- Closes one end of the light channel in a rover's bumper, against rain, dust and knocks.
- Datum: centre of the channel's end face, which is 20 mm deep and 16 mm high. Depth counts from front (-10) to back (+10).
- The opening is 10.8 mm high and ends at depth +8. A 2.9 mm thick diffuser closes its front, back to depth -7.1.
- The diffuser grows lengthwise in the sun. At one end of the bumper it is flush with the end face and glued to the cap. At the other it stops 2 mm short of the end face, and must stay free to slide.
- The LED strip inside comes within 10 mm of the end face.
- One design should serve both ends.
- No load beyond handling. Four per rover, 600 a year.

This is a lid with a plug. At 600 small pieces a year I print it in black PA12 powder, many to a batch, without a mould.

The lid covers the whole 20 × 16 mm end face and is 1.5 mm thick, with 0.8 mm corner radii. The plug is 10 mm deep, 10.7 mm high and 6 mm long. It has 0.05 mm above and below in the channel, so it locates the lid in height while the glue sets (in depth it has 2.1 mm free in front and 3 mm behind, so the lid is set flush with the bumper by hand); a print on the large side needs dressing.

The plug's front stays 2.1 mm behind the diffuser, which can therefore slide past it. At the sliding end the diffuser has 2 mm before it meets the lid, and 40 K of warming takes about 0.9 mm of that; there the glue goes on the bumper only.

The plug alone wouldn't keep rain and dust out at the sliding end: those 2 mm would be an open slot at the channel's front, 10.8 mm high. So before the cap is fitted there, a pad of soft closed-cell foam is glued to the lid in front of the plug, 5 mm deep, 10.8 mm high and 4 mm thick. The diffuser's end squeezes it to 2 mm, and to 1.1 mm in the sun; 40 K of cooling opens the gap to 2.9 mm, where a 3 mm pad would barely touch. The pad is glued to the lid only, so the diffuser stays free, and tape holds the lid against its push until the glue has set. That is two pads per rover, 300 a year. The plug's tip stops 4 mm short of the LED strip. The shape is symmetrical, so the same cap fits either end.

CAD program (build123d, mm):

```python
"""Light cap."""

from build123d import *

RAIL = 20
LIGHT_H = 16


def block(x, y, z, mode=Mode.ADD):
    with Locations((min(x), min(y), min(z))):
        Box(abs(x[1] - x[0]), abs(y[1] - y[0]), abs(z[1] - z[0]), align=Align.MIN, mode=mode)


def window(size, z0, z1, r=10, at=(0, 0), mode=Mode.SUBTRACT):
    with BuildSketch(Plane.XY.offset(z0)) as sketch:
        with Locations(at):
            RectangleRounded(*size, r)
    extrude(sketch.sketch, z1 - z0, mode=mode)


with BuildPart() as part:
    window((RAIL, LIGHT_H), 0, 1.5, 0.8, mode=Mode.ADD)
    block((-5, 5), (-5.35, 5.35), (-6, 0))  # at the diffuser's sliding end, a 4 mm foam pad is glued to the lid in front of this plug

result = part.part
```
